At the end of a drone's arm, this housing holds a motor and its speed controller: 200 a year in white, plus 400 of the same shape in red. Measured from the motor's upright axis and the housing's underside, the arm's tube (36 mm outside, 34 bore) ends 80.4 mm out and 15.7 mm up, rising toward the motor at 22 degrees. Underneath, 13 mm from that end, the tube has a 2.9 mm hole for an M2.5 screw. The motor turns at 86 mm diameter between heights 41 and 61.5 mm, on four M3 posts on a 75 mm circle at 45 degrees to the arm; the controller, 58 x 38 mm, has M3 threads at 24 mm along and 13 mm across from the axis, and needs cooling. The leads come through the arm and a rubber grommet, which plugs a 30 mm bore and keeps rain out of the arm; its flange, on the motor's side, is 32.4 mm across and 1.5 thick. The rotor pulls up with 100 N and twists with 3.7 N m, and rain that enters must run out.

I make the housing and its neck as one A356 investment casting. The barrel is 103 mm wide at its waist and narrows to the rim, an undercut that a solid die core could not leave. Nor could it leave the wax, so the wax is moulded round a soluble core, which also shapes the neck's 33 mm room behind its 30 mm bore. At the rim it still clears the turning motor by 2 mm.

The floor is flat and 2 mm thick, so the controller screws straight onto it and gives it its heat. Two slots, 38 x 14 mm, let air through and water out. The wall is 1.5 mm on the neck's side, where the load passes, and 1.1 mm opposite.

The neck continues the arm's 36 mm outside. Its spigot, 33.7 mm across and 24 long, fits inside the tube with room for adhesive, and a 30 mm bore passes the leads. Bending there is 100 N x 80 mm = 8 N m, or 6 MPa. A screw hole and a 2.5 mm drain sit underneath.

The part in build123d (millimetres):

```python
"""Plain cup."""

import functools
import math
from build123d import *

def sin(degrees):
    return math.sin(math.radians(degrees))


def cos(degrees):
    return math.cos(math.radians(degrees))


ROTOR_R = 800
CLEAR = {2.2: 2.5, 2.5: 2.9, 3: 3.4, 4: 4.5}  # clearance holes
SLEEVE_PLAY = 0.3
STUB_END = 308
ARM_ROOT = 24
DIAGONALS = (45, 135, 225, 315)
LEAD_IN = 0.5
UP = (Align.CENTER, Align.CENTER, Align.MIN)
ARM_D, ARM_WALL, ARM_STRAIGHT, ARM_BEND_R, ARM_TURN, ARM_RUN = 36, 1, 62, 800, 22, 28
NECK_D, NECK_SWELL, NECK_L, NECK_BLEND = 44, (2, 18), 54, 4
NECK_SPIGOT_L, NECK_BORE, NECK_SCREW_RUN = 24, 30, -13
DRAIN_D, DRAIN_RUN = 2.5, 4.5  # under the neck
CUP_X = ROTOR_R - STUB_END - ARM_ROOT
CUP_Z, CUP_H, CUP_D, CUP_WAIST, CUP_BARREL_R, CUP_EDGE_R = 53, 62, 103, 29, 115, 6
CUP_WALL, CUP_FAR_WALL, CUP_FLOOR, AIR_SLOT = 1.5, 1.1, 2, (38, 14, 29)  # the wall is thickest at the neck, where the load passes
POST_CIRCLE = 75
CONTROLLER_HOLES = [(x, y) for x in (-24, 24) for y in (-13, 13)]
BASE_CIRCLE = 39
PROP_CIRCLE = 20


def half_section(points):
    """A closed outline of (radius, z) points, to be revolved about z."""
    with BuildSketch(Plane.XZ) as section:
        with BuildLine():
            Polyline(*points, close=True)
        make_face()
    return section.sketch


def taper_section(plane, start, end, swell, radii, first_r, wall):
    """Half section of a round limb that goes from one radius to another in two tangent arcs, inset by wall."""
    (x0, x1), (r0, r1) = swell, radii
    way = math.copysign(1, r1 - r0)
    slope = 2 * math.degrees(math.atan(abs(r1 - r0) / (x1 - x0)))
    both = (x1 - x0) / sin(slope)
    first = (both - first_r if way < 0 else first_r) + way * wall
    turn = (x0 + first * sin(slope), r0 - wall + way * first * (1 - cos(slope)))
    with BuildSketch(plane) as section:
        with BuildLine():
            Polyline((x0, r0 - wall), (start, r0 - wall), (start, 0), (end, 0), (end, r1 - wall), (x1, r1 - wall))
            RadiusArc((x0, r0 - wall), turn, -way * first)
            RadiusArc(turn, (x1, r1 - wall), way * (both - first))
        make_face()
    return section.sketch


def on_circle(diameter, angles):
    return [(diameter / 2 * cos(a), diameter / 2 * sin(a)) for a in angles]


def radial(radius, z, angles=DIAGONALS):
    """Places round the z axis whose own z points outward."""
    return [Rot(0, 0, a) * Pos(radius, 0, z) * Rot(0, 90, 0) for a in angles]


POST_HOLES, BASE_HOLES, PROP_HOLES = (on_circle(d, DIAGONALS) for d in (POST_CIRCLE, BASE_CIRCLE, PROP_CIRCLE))
ARM_BEND_END = Vector(ARM_STRAIGHT + ARM_BEND_R * sin(ARM_TURN), 0, ARM_BEND_R * (1 - cos(ARM_TURN)))
NECK_WAY = Vector(cos(ARM_TURN), 0, sin(ARM_TURN))
ARM_END = ARM_BEND_END + NECK_WAY * ARM_RUN
ALONG_ARM = Location(Plane((0, 0, 0), x_dir=(0, 0, 1), z_dir=(1, 0, 0)))
ALONG_NECK = Pos(ARM_END) * Rot(0, -ARM_TURN, 0) * ALONG_ARM
NECK = Pos(-CUP_X, 0, -CUP_Z) * ALONG_NECK  # the same place, in the cup's frame
NECK_SCREW, DRAIN = (radial(ARM_D / 2, run, [180])[0] for run in (NECK_SCREW_RUN, DRAIN_RUN))
NECK_SPIGOT_D = PLUG_TAIL_D = ARM_D - 2 * ARM_WALL - SLEEVE_PLAY


@functools.cache
def cup_skin(swelled, wall=0):
    """The cup and its neck up to the arm's end, solid; with wall, the room inside."""
    shift = (wall - CUP_FAR_WALL) / 2 if wall else 0
    with BuildPart() as skin:
        with BuildSketch(Plane.XZ.shift_origin((shift, 0, 0))) as barrel:
            with Locations((CUP_D / 2 - CUP_BARREL_R, CUP_WAIST)):
                Circle(CUP_BARREL_R - wall + shift)
            with Locations((0, CUP_FLOOR if wall else 0)):
                Rectangle(CUP_D, CUP_H - (CUP_FLOOR if wall else 0), align=Align.MIN, mode=Mode.INTERSECT)
            fillet(barrel.vertices().filter_by(lambda v: v.X > 1).sort_by(Axis.Y)[0], CUP_EDGE_R - wall)
        revolve(axis=Axis((shift, 0, 0), (0, 0, 1)))
        if swelled:
            along = Plane(NECK.position, x_dir=NECK_WAY, z_dir=(0, -1, 0))
            revolve(taper_section(along, wall, NECK_L, NECK_SWELL, (ARM_D / 2, NECK_D / 2), NECK_D / 2 - NECK_BLEND, wall), Axis(NECK.position, NECK_WAY))
        else:
            with Locations(NECK * Pos(0, 0, wall)):
                Cylinder(ARM_D / 2 - wall, NECK_L, align=UP)
        fillet(skin.edges().filter_by(GeomType.BSPLINE), NECK_BLEND + wall)
    return skin.part


def make_cup(swelled=True):
    """The spigot is bonded and screwed in the arm, and the floor cools the speed controller. A swelled neck is for another housing."""
    spigot = NECK_SPIGOT_D / 2
    with BuildPart() as end:
        revolve(half_section([(0, -NECK_SPIGOT_L), (spigot - LEAD_IN, -NECK_SPIGOT_L), (spigot, LEAD_IN - NECK_SPIGOT_L), (spigot, 0), (0, 0)]), Axis.Z)
    with BuildPart() as cup:
        add(cup_skin(swelled))
        with Locations(NECK):
            add(end.part)
        add(cup_skin(swelled, CUP_WALL), mode=Mode.SUBTRACT)
        with Locations(NECK):
            Hole(NECK_BORE / 2, NECK_SPIGOT_L)
        for place, d in ((NECK_SCREW, 2.5), (DRAIN, DRAIN_D)):
            with Locations(NECK * place):
                Hole(d / 2, NECK_BLEND)
        with BuildSketch():
            with GridLocations(0, 2 * AIR_SLOT[2], 1, 2):
                SlotOverall(*AIR_SLOT[:2])
            with Locations(*POST_HOLES, *CONTROLLER_HOLES):
                Circle(CLEAR[3] / 2)
        extrude(amount=CUP_FLOOR, mode=Mode.SUBTRACT)
    return cup.part


@functools.cache
def make_plain_cup():
    """This housing, whose neck runs straight into the arm."""
    return make_cup(swelled=False)


result = make_plain_cup()
```
